Each acid bath of a wafer bench has a cartridge filter standing in it. This part closes the filter's tube at the bottom, carries the cartridge and passes the filtered liquid down into a distributor block. All parts share one upright axis; heights count from the block's top.
- Block: a socket 24 mm in bore and 20 mm deep. The whole filter is lifted out and put back from above, without tools.
- Tube: polypropylene, 80 mm outside, 70 mm inside, lower end at 14 mm.
- Cartridge: 63 mm outside, its open end 26 mm in bore and seated at 36 mm. It is changed by hand from above.
- Unfiltered liquid surrounds the cartridge and may not bypass it.
- Flow up to 15 L/min, at an estimated 0.5 bar.
- HF and HCl, 15 to 40 °C; no bare metal.
- 40 a year, two to a bench.

Two of the three joints must open by a straight pull, so they are spigots with O-rings; the third, to the tube, is welded. All are round and on one axis, so the base is turned from polypropylene bar in two set-ups. PP withstands the acids and welds to the tube.

The lower spigot is 23.8 mm across and reaches 18 mm into the socket, 2 mm short of its floor. The upper post is 25.8 mm across and 18 mm high. Both have grooves 1.75 mm below the mating bore, which squeeze a 2 mm cord by 12.5%: enough to seal, yet still loosened by hand. Their ends are chamfered to enter easily.

A plug of 69.6 mm centres the tube on an 80 mm shoulder. Above it a 40 mm pedestal makes up the 12 mm to the cartridge's seat.

The 14 mm bore carries 15 L/min at 0.00025 / 0.000154 = 1.6 m/s, and leaves 3.2 mm of wall under the lower groove.

The model, in OpenSCAD:

```openscad
// Filter base. z = 0 lies 248 mm above the block's top, which is at FILTER_FOOT.

$fn = 96;

GLAND = 3.5;  // a bore less the root of its O-ring's groove: a cord of 2 is squeezed 12.5%
WALL = 10;
FILTER_D = 80;
FILTER_BORE = 70;
FILTER_FOOT = -248;
FILTER_FLOOR = -224;
FILTER_SEAT = -212;
FILTER_PEDESTAL = 40;
FILTER_SPIGOT = 24;
FILTER_POST = 26;
SPIGOT_RING = [FILTER_SPIGOT - GLAND, FILTER_FOOT - 9];  // bore and height
POST_RING = [FILTER_POST - GLAND, FILTER_SEAT + 9];
PIPE_D = 20;
PIPE_WALL = 3;
PIPE_BORE = PIPE_D - 2 * PIPE_WALL;

spigot = FILTER_SPIGOT - 0.2;
plug = FILTER_BORE - 0.4;
post = FILTER_POST - 0.2;

// Revolves a closed profile of [diameter, z] about z.
module turn(profile) {
    rotate_extrude()
        polygon([for (p = profile) [p[0] / 2, p[1]]]);
}

module ring(outer, inner, z0, z1) {
    turn([[inner, z0], [outer, z0], [outer, z1], [inner, z1]]);
}

// For an O-ring on a shaft.
module ring_groove(root, z, cord = 2) {
    ring(root + 3 * cord, root, z - 0.7 * cord, z + 0.7 * cord);
}

difference() {
    turn([
        [PIPE_BORE, FILTER_FOOT - 18],
        [spigot - 2, FILTER_FOOT - 18],
        [spigot, FILTER_FOOT - 16],
        [spigot, FILTER_FOOT + 1],
        [FILTER_D, FILTER_FOOT + 1],
        [FILTER_D, FILTER_FLOOR - WALL],
        [plug, FILTER_FLOOR - WALL],
        [plug, FILTER_FLOOR - 1],
        [plug - 2, FILTER_FLOOR],
        [FILTER_PEDESTAL, FILTER_FLOOR],
        [FILTER_PEDESTAL, FILTER_SEAT],
        [post, FILTER_SEAT],
        [post, FILTER_SEAT + 16],
        [post - 2, FILTER_SEAT + 18],
        [PIPE_BORE, FILTER_SEAT + 18]
    ]);
    ring_groove(SPIGOT_RING[0], SPIGOT_RING[1]);
    ring_groove(POST_RING[0], POST_RING[1]);
}
```
